One finger must open the feeder with this lever, against its pinch spring, with 20 N at most. It stays put in both positions and lasts 5,000 openings.

X, Y start at the motor axis, Z at the housing's front face, toward the motor. The housing has a 3.2 mm pivot hole, Z 0 to 6.4, at (8, −11), and a recess from Z 6.4 to 8.6, which the motor plate closes. The lever swings 35° counterclockwise, seen from the motor. Shut, it stops on a wall from (−4.7, −15.9) to (−10.5, −14.9); open, on one from (10.3, −13.2) to (9.7, −19).

It pushes a steel toe, 2.4 mm round, from (−0.5, −12.8) by 3.1 mm, mostly toward +X, swinging about (9.2, 12.9). The toe pushes back with up to 27 N, and must be free when shut. A 2.4 mm spring ball stands 0.7 mm out of the floor at (−1.8, −16). The housing ends at Y −19. We need 300,000 a year.

Cam, pin, blade and knob in one small piece suit metal injection moulding. The material is 420 stainless steel, hardened because the cam rubs on steel, then tumbled.

The blade is 2 mm thick, with 0.1 mm of room above and below. The knob, 6 mm across, sits 21 mm from the pivot, outside the housing, and moves 12.8 mm while the toe moves 3.1 mm. That ratio of about 4 turns 27 N into some 7 N, before friction.

The cam is a finger with a straight flank and a nose of 1.2 mm radius. Shut, it is clear of the toe; open, the toe lies just past its crest, so the spring does not push the lever back. Two dimples, 1.8 mm wide and 35° apart, let the ball in by 0.4 mm.

A notch in the back gives a long face to land on the shut wall. The pin tapers from 3 to 2.92 mm for the mould, and runs with generous play.

The model, in FreeCAD:

```python
"""Lever, shut. Its X and Y start at the pivot, not at the motor axis; Z is as in the brief.

PIVOT, TOE and ARM_PIVOT are given from the motor axis.
"""

import FreeCAD as App
import Part
from FreeCAD import Vector
from math import cos, radians, sin, tan


def polar(radius, angle):
    return Vector(radius * cos(radians(angle)), radius * sin(radians(angle)), 0)


def turned(v, angle):
    c, s = cos(radians(angle)), sin(radians(angle))
    return Vector(v.x * c - v.y * s, v.x * s + v.y * c, 0)


FLOOR = 6.4
BLADE_Z, BLADE_T = FLOOR + 0.1, 2
TOE, TOE_D = Vector(-0.5, -12.8, 0), 2.4  # the steel toe, which the cam pushes
ARM_PIVOT = Vector(9.2, 12.9, 0)
ARM_SWING = 6.4
PIVOT, PIVOT_D, LEVER_HUB_R, LEVER_SWING = Vector(8, -11, 0), 3, 2, 35
KNOB_D = 6
KNOB_H = 3
KNOB = polar(21, 215)
DETENT, DIMPLE_D = polar(11, 207), 1.8
BACK_EDGE = [(-11.6, 3.1), (-20.1, -6.2)]
OPEN_EDGE = [(-2, -6.1), (1.7, -1.9)]
STOP_NOTCH = [(-12.6, 3, 0), (-11.7, -5.1, 0.6), (-20.1, -3.6, 0)]
CAM_R, CAM_WEDGE, PAST_CREST = 1.2, 34, 0.5
TOE_OPEN = ARM_PIVOT + turned(TOE - ARM_PIVOT, ARM_SWING) - PIVOT
CAM_NOSE = turned(TOE_OPEN + Vector(TOE_OPEN).normalize() * (TOE_D / 2 + CAM_R), PAST_CREST - LEVER_SWING)
CAM_TIP = CAM_NOSE + polar(CAM_R / sin(radians(CAM_WEDGE / 2)), CAM_WEDGE / 2)
CAM_ROOT = CAM_TIP - polar(6.5, CAM_WEDGE)
CAM = [(0.1 - LEVER_HUB_R, 0, 0), (-1.7, -3.2, 1.8), (-5.4, -4.4, 3), (-9.6, -3.3, 1.3), (CAM_ROOT.x, CAM_ROOT.y, 1.2),
       (CAM_TIP.x, CAM_TIP.y, CAM_R), (-9.8, CAM_TIP.y, 2)]


def rounded(corners):
    """Closed outline at blade level from (x, y, radius) corners; the first corner is sharp."""
    points = [Vector(x, y, BLADE_Z) for x, y, _ in corners]
    edges = []
    last = points[0]
    for i in range(1, len(corners)):
        p, r = points[i], corners[i][2]
        if r == 0:
            edges.append(Part.LineSegment(last, p).toShape())
            last = p
            continue
        a = (points[i - 1] - p).normalize()
        b = (points[(i + 1) % len(points)] - p).normalize()
        half = a.getAngle(b) / 2
        start = p + a * (r / tan(half))
        middle = p + (a + b).normalize() * (r / sin(half) - r)
        end = p + b * (r / tan(half))
        edges.append(Part.LineSegment(last, start).toShape())
        edges.append(Part.Arc(start, middle, end).toShape())
        last = end
    edges.append(Part.LineSegment(last, points[0]).toShape())
    return Part.Face(Part.Wire(edges))


up = Vector(0, 0, 1)
down = Vector(0, 0, -1)

(x0, y0), (x1, y1) = BACK_EDGE
(x2, y2), (x3, y3) = OPEN_EDGE
blade = rounded([*CAM, (x0, y0, 1), (x1, y1, 9), (KNOB.x - KNOB_D / 2, KNOB.y, 0), (KNOB.x + KNOB_D / 2, KNOB.y, 0),
                 (-14, -8.1, 1.5), (-10.8, -6.9, 4), (x2, y2, 2), (x3, y3, 0.5), (x3, 0, 0)]).extrude(up * BLADE_T)
blade = blade.fuse(Part.makeCylinder(LEVER_HUB_R, BLADE_T, Vector(0, 0, BLADE_Z)))
blade = blade.cut(rounded(STOP_NOTCH).extrude(up * BLADE_T))

knob_top = Vector(KNOB.x, KNOB.y, BLADE_Z + BLADE_T)
knob_bottom = Vector(KNOB.x, KNOB.y, BLADE_Z)
lever = blade.fuse(Part.makeCylinder(KNOB_D / 2, BLADE_T, knob_bottom))
lever = lever.fuse(Part.makeCone(KNOB_D / 2, KNOB_D / 2 - 0.05, KNOB_H, knob_top, up))
lever = lever.fuse(Part.makeCone(KNOB_D / 2, KNOB_D / 2 - 0.05, KNOB_H, knob_bottom, down))
lever = lever.removeSplitter()
knob_ends = (knob_bottom.z - KNOB_H, knob_top.z + KNOB_H)
rims = [e for e in lever.Edges if any(abs(e.CenterOfMass.z - z) < 0.001 for z in knob_ends)]
lever = lever.makeChamfer(0.85, rims)

pivot = Part.makeCone(PIVOT_D / 2, PIVOT_D / 2 - 0.04, FLOOR - 0.2, Vector(0, 0, BLADE_Z), down)
result = lever.fuse(pivot)
for p in (DETENT, turned(DETENT, -LEVER_SWING)):
    result = result.cut(Part.makeCylinder(DIMPLE_D / 2, 0.6, Vector(p.x, p.y, BLADE_Z)))

result = result.removeSplitter()
Part.show(result)
```
